- Drives the axes of a gantry robot along hardened racks: module 2, 20 degrees, 24 wide. One part must serve both travel and lift.
- Speed: 940 mm/s at 300 rpm.
- Shafts: a 22 s6 seat for travel, which reverses, and a 22 h7 gearbox shaft for lift. Both seats are 31 long from a shoulder, with a 6 x 6 x 25 key and an M6 thread in the end.
- A 34 mm washer, 6 thick, retains it.
- Measured from the shoulder, the rack lies at 16 to 40 mm on travel and 18 to 42 on lift.
- On lift, the ram's flat side passes 42 mm from the shoulder. Nothing may touch it.
- Peak force at the teeth: 3,000 N.
- Greased, two shifts a day, 48 a year.

Speed fixes the diameter: 940 mm/s at 5 turns a second needs a 60 mm pitch circle, so 30 teeth of module 2. On lift the teeth overlap the rack by 22 mm. The root stress is about 3,000 / (22 x 2 x 0.36) = 190 MPa, which suits case-hardened 16MnCr5. The hard case also resists wear against a hardened rack.

The part is 40 long: 24 of teeth and a 40 mm hub that reaches the shoulder. That leaves 2 mm to the ram, so the washer must not stand out. It sits in a recess 36 wide and 8 deep. The bore is then 32 long on a 31 mm seat, so the washer clamps the pinion and not the shaft's end.

The bore is ground last, to H6. It grips the s6 seat when pressed and slides on the h7 shaft. The part is turned, hobbed and broached, which needs no special tooling.

CAD program (CadQuery, mm):

```python
"""Pinion. z = 0 is the recessed end; the hub meets the shaft's shoulder at z = 40."""

import math
import cadquery as cq

LEAD_IN = 0.5

MODULE, PRESSURE_ANGLE, BACKLASH = 2, 20, 0.1
TOOTH = math.pi * MODULE
RACK_W = 24
PINION_TEETH, PINION_L, PINION_HUB, PINION_BORE, PINION_RECESS, HUB_FILLET = 30, 40, 40, 22, (36, 8), 0.8


class Key:
    """DIN 6885 A, with the depths of its ways in shaft and hub."""

    def __init__(self, w, h, length, shaft, hub):
        self.w, self.h, self.length, self.shaft, self.hub = w, h, length, shaft, hub


SMALL_KEY = Key(6, 6, 25, 3.5, 2.8)


def gear_outline(teeth, backlash):
    pitch_r, alpha = MODULE * teeth / 2, math.radians(PRESSURE_ANGLE)
    base_r, root_r, tip_r = pitch_r * math.cos(alpha), pitch_r - 1.25 * MODULE, pitch_r + MODULE

    def flank(r, k, side):
        roll = math.acos(min(base_r / r, 1))
        half = (TOOTH / 2 - backlash) / (2 * pitch_r) + math.tan(alpha) - alpha - math.tan(roll) + roll
        angle = 2 * math.pi * k / teeth + side * half
        return r * math.cos(angle), r * math.sin(angle)

    radii = [base_r + (tip_r - base_r) * (i / 5) ** 1.5 for i in range(6)]
    outline = cq.Workplane("XY").moveTo(*flank(root_r, 0, -1))
    for k in range(teeth):
        outline = (
            outline.lineTo(*flank(base_r, k, -1))
            .spline([flank(r, k, -1) for r in radii[1:]], includeCurrent=True)
            .threePointArc(flank(tip_r, k, 0), flank(tip_r, k, 1))
            .spline([flank(r, k, 1) for r in radii[-2::-1]], includeCurrent=True)
            .lineTo(*flank(root_r, k, 1))
            .threePointArc(flank(root_r, k + 0.5, 0), flank(root_r, k + 1, -1))
        )
    return outline.close()


def rims(part, d, z):
    """The round edges of that diameter at that height."""
    return part.edges("%CIRCLE").filter(
        lambda e: abs(e.radius() - d / 2) < 0.1 and abs(e.Center().z - z) < 0.01
    )


p = (
    gear_outline(PINION_TEETH, BACKLASH).extrude(RACK_W)
    .union(cq.Workplane("XY").circle(PINION_HUB / 2).extrude(PINION_L))
    .cut(cq.Workplane("XY").circle(PINION_RECESS[0] / 2).extrude(PINION_RECESS[1]))
    .cut(cq.Workplane("XY").circle(PINION_BORE / 2).extrude(PINION_L))
)
p = p.faces(">Z").edges().chamfer(2 * LEAD_IN)
p = rims(p, PINION_HUB, RACK_W).add(rims(p, *PINION_RECESS)).fillet(HUB_FILLET)

keyway = cq.Workplane("XY").box(
    PINION_BORE / 2 + SMALL_KEY.hub, SMALL_KEY.w, PINION_L, centered=(False, True, False)
)
result = p.cut(keyway)
```
